- Job: the upright wall at the rear of a pallet truck's head, which joins two fork trays to the head frame.
- Datum: floor and truck centre line.
- Trays: channels 166 wide, centred at ±190, from 11 to 80 high.
- Inside: bulkheads at ±132, bay floors from 76 to 82 high, cable gutters between bulkheads and skirts with floors from 20 to 24 high, side skirts with inner faces at ±331.
- A 130 mm drive wheel, its centre 65 high on the centre line, must come out rearwards. A hatch closes that way and is removed for each tyre change.
- Cable grommets, 48 x 24 upright, at ±248 and 52 high. An M12 sensor at +85, 120 high.
- A sheet cover rests on the top edge at ±162, 240 high, and is held down there.
- Load: 3.8 kN upright and 500 N m from the trays together; pallets strike the rear.
- Indoor use. 200 a year.

The trays bring 250 N m each. They are channels of 5 mm sheet, open at the top, so the push and pull lie about 49 mm apart and come to about 5.1 kN each. The push enters the plate close to the bulkheads and bay floors behind it, and the pull, at the tray's floor, just below the bulkheads and the gutters' floors. I use 8 mm S355, laser-cut in one outline, 662 wide and 229 high, and welded into the frame.

The wheel leaves through an arch of 69 mm radius about its own axis, 4 mm clear all round. The arch is open at the bottom, and 106 mm of plate remains above it to tie the two sides together.

Eight millimetres also holds threads, so the hatch needs no nuts behind. Five M6 holes around the arch take the hatch. The top edge has an M4 thread at each cover point, 11 mm deep in the middle of the thickness, with 2 mm of steel on either side. The grommet slots and the 12.3 mm sensor hole are cut with the outline.

CAD program (CadQuery, mm):

```python
"""Back plate, drawn lying down: x runs across from the truck's centre line, y up from the floor, and z forward from the rear face.

UP and FRONT are directions in this drawing: through the thickness, and down from the top edge.
"""

import cadquery as cq

COVER_SCREW_X = 162
SKIRT_W = 670
SKIRT_T = 4
BACK_T, BACK_TOP = 8, 240
DUCT_X, DUCT_Z, DUCT_W, DUCT_H = 58, 52, 24, 48  # wide enough for the plugs, and clear of the trays' welds
HEEL_SENSOR = (85, 120)
ARCH_W = 138  # with the head jacked up and the module turned across, a drive wheel comes straight out between the forks
HATCH_SCREWS = [(-79, 26), (79, 26), (-79, 82), (79, 82), (0, 170)]
FORK_W = 180
FORK_SPAN = 560
TRAY_LOW = 11
FORK_X = (FORK_SPAN - FORK_W) / 2
WHEEL_D = 130
AXLE_Z = WHEEL_D / 2
PITCH = {3: 0.5, 4: 0.7, 5: 0.8, 6: 1, 8: 1.25, 12: 1.75}
UP = (0, 0, 1)
FRONT = (0, -1, 0)
SIDES = (-1, 1)


def level(spots, z):
    return [(x, y, z) for x, y in spots]


def drilled(body, spots, way, diameter, depth):
    for spot in spots:
        plane = cq.Plane(origin=spot, xDir=(1, 0, 0), normal=way)
        body = body.cut(cq.Workplane(plane).circle(diameter / 2).extrude(depth))
    return body


def tapped(body, spots, way, size, depth):
    """Blind threads: the tap drill goes three pitches further."""
    body = drilled(body, spots, way, size, depth)
    return drilled(body, spots, way, round(size - PITCH[size], 1), depth + 3 * PITCH[size])


def make_back_plate():
    plate = (
        cq.Workplane("XY")
        .moveTo(0, (TRAY_LOW + BACK_TOP) / 2)
        .rect(SKIRT_W - 2 * SKIRT_T, BACK_TOP - TRAY_LOW)
        .extrude(BACK_T)
        .pushPoints([(s * (FORK_X + DUCT_X), DUCT_Z) for s in SIDES])
        .slot2D(DUCT_H, DUCT_W, 90)
        .cutThruAll()
        .pushPoints([(0, 0)])
        .slot2D(2 * AXLE_Z + ARCH_W, ARCH_W, 90)
        .cutThruAll()
    )
    plate = drilled(plate, [(*HEEL_SENSOR, 0)], UP, 12.3, BACK_T)
    plate = drilled(plate, level(HATCH_SCREWS, 0), UP, 6, BACK_T)
    return tapped(plate, [(s * COVER_SCREW_X, BACK_TOP, BACK_T / 2) for s in SIDES], FRONT, 4, 11)


result = make_back_plate()
```
